One small linear actuator closes both fingers of a prosthetic hand through a rocking bar. This link hangs the bar on the actuator's rod. Datum: the eye in the rod's end.

- Rod: 6 mm thick, flattened to 3 mm from 3.5 mm below the eye to 4.5 mm above it. The eye takes an M3 bolt.
- Bar: 3 mm thick and 6 mm high, on a 2 mm pin 18.5 mm below the eye and parallel to the bolt. It rocks in the plane of the rod's flats, and must stop at 25 degrees each way. The fingers' tendons pull on it 7.5 mm to each side of the pin.
- Pull: 30 N, 40 N at the motor's limit.
- The rod draws the link 20 mm upward, into a slot 9 mm wide across the bolt's axis.
- A second rod runs parallel, 15 mm away along the bolt's axis. It bears a like fork, whose bolt ends 8.3 mm from that rod's axis on this link's side.
- Dry, inside the arm. Twenty are needed a year.

The link is a fork at each end of a short stem. The upper slot is 3.4 mm wide for the rod's flat, the lower one 3.6 mm, so that the bar rocks freely.

The load is small. At the lower pin two cheeks of 1.9 mm, 5.5 mm wide less the 2 mm hole, leave 13 mm²; 40 N gives 3 MPa. The worst case is the bar on its stop, with one finger taking the whole pull. The roof's edge, 4.4 mm from the pin along the bar, then pushes back with up to 40 × 7.5 / 4.4 = 68 N, and the pin bears up to 108 N: 8 MPa. Sintered PA12 carries that easily, slides well against the bar and forms both slots without supports or machining.

The bar needs no separate stops. The lower slot's roof lies 4.6 mm above the pin, where the tilted bar's top meets the roof's edge at 25 degrees.

The head round the M3 bolt is 8 mm wide, which passes the 9 mm slot with 0.5 mm a side. The whole is 7.4 mm thick, so that the bolt's head, 1.65 mm high, passes the second rod's bolt with 1.3 mm to spare. The head must face that rod: on the nut's side the 12 mm bolt stands out 4.6 mm, and would strike it. The pin's hole is 2 mm, tight on a spring pin, so the pin turns in the bar and not here.

CAD program (CadQuery, mm):

```python
"""Finger yoke. A link from the rod to the balance bar; the roof of its lower fork stops the bar's swing."""

from math import cos, radians, sin
import cadquery as cq

PLAY = 0.2  # on each side of the rod's flat
SEAM = 0.3  # on each side of the bar
LEAD_IN = 0.5
FAR = 60  # a cut that runs right through
ROD_FLAT = 3
EYE_R = 3.5
YOKE_T, YOKE_W, YOKE_DROP = 7.4, 8, 18.5  # thickness, width of the head, and drop from the rod's eye to the bar's pin
LINK_W = 5.5
BAR_H = 6
BAR_SWING = 25
PIVOT_D = 2


def clevis(width, end):
    """A yoke's fork for the rod's eye, and its stem down to a round end."""
    head = (
        cq.Workplane("YZ", origin=(0, 0, -YOKE_W / 4))
        .slot2D(YOKE_W / 2 + YOKE_W, YOKE_W, 90)
        .extrude(YOKE_T / 2, both=True)
    )
    stem = (
        cq.Workplane("YZ", origin=(0, 0, end / 2))
        .slot2D(-end + width, width, 90)
        .extrude(YOKE_T / 2, both=True)
    )
    eye = cq.Workplane("YZ").circle(1.6).extrude(YOKE_T, both=True)
    slot = (
        cq.Workplane("XY", origin=(0, 0, -EYE_R - LEAD_IN))
        .rect(ROD_FLAT + 2 * PLAY, YOKE_W)
        .extrude(FAR)
    )
    return head.union(stem).cut(eye).cut(slot)


roof = (BAR_H / 2 + LINK_W / 2 * sin(radians(BAR_SWING))) / cos(radians(BAR_SWING))
bar_slot = (
    cq.Workplane("XY", origin=(0, 0, roof - YOKE_DROP))
    .rect(ROD_FLAT + 2 * SEAM, YOKE_W)
    .extrude(-FAR)
)
pivot = (
    cq.Workplane("YZ", origin=(0, 0, -YOKE_DROP))
    .circle(PIVOT_D / 2)
    .extrude(YOKE_T, both=True)
)

result = clevis(LINK_W, -YOKE_DROP).cut(bar_slot).cut(pivot)
```
